This part clamps the friction joint on which a monitor tilts. Distances are along its axis, from the face where the springs press on it.

- From 0 to 3.9 mm: six disc springs, 8.2 mm bore and 16 outside. They press on the part with 1,125 N, at their outer edge.
- From 3.9 to 6.2 mm: a loose plate with an 8.2 mm hole. Its straight edge rests against the back of the fixed fork, which keeps it from turning; the part holds it there.
- Then friction washers and a blade with an 8.1 mm hole, which turns through 135 degrees.
- From 28.2 to 32.2 mm: a fixed ear with an 8.1 mm hole. Beyond it sits an M8 lock nut, 9.2 mm high, that can't turn.
- On the springs' side the part lies in a 16.2 mm hole in the other ear, and is reached from there.
- The user adjusts the friction with a 5 mm hexagon key.
- Indoors; 20,000 a year.

The tension is small for M8: 1,125 N on 36.6 mm² is 31 MPa. What sets the shape is the head. The springs press at their outer edge, 16 mm across, and a standard M8 socket head, 13 mm across, would miss it. The head is therefore 16 mm wide, which also fits the 16.2 mm hole in the ear and is guided by it. It is 3.4 mm high, with a 5 mm hexagon socket 3 mm deep.

A special head at this volume means cold heading, in 23MnB4 steel with a rolled thread, hardened and zinc plated.

The first 30 mm of the shank are plain and 7.94 mm across. The loose plate and the turning blade touch this smooth part, never the thread. The thread runs from 30 to 43 mm. It starts just inside the fixed ear, passes right through the lock nut, which ends at 41.4 mm, and leaves the nut's locking insert fully engaged.

CAD program (CadQuery, mm):

```python
"""Tilt bolt. The springs press on its head at z = 0, and the shank runs from there toward -z."""

import math

import cadquery as cq

KEY_DEPTH = 3  # of the hexagon socket
BOLT_HEAD = (16, 3.4, 5)
BOLT_L = 43
BOLT_PLAIN = 30
SIDE = "XZ"  # the half section is drawn here: x outward, y along the axis toward the head

d, height, key = BOLT_HEAD

screw = (
    cq.Workplane(SIDE)
    .polyline([
        (0, -BOLT_L),
        (4, -BOLT_L),
        (4, -BOLT_PLAIN),
        (3.97, -BOLT_PLAIN),
        (3.97, 0),
        (d / 2, 0),
        (d / 2, height - 0.3),
        (d / 2 - 0.3, height),
        (0, height),
    ])
    .close()
    .revolve(360, (0, 0), (0, 1))
)
socket = (
    cq.Workplane("XY", origin=(0, 0, height))
    .polygon(6, key / math.cos(math.pi / 6))
    .extrude(-KEY_DEPTH)
)

result = screw.cut(socket)
```
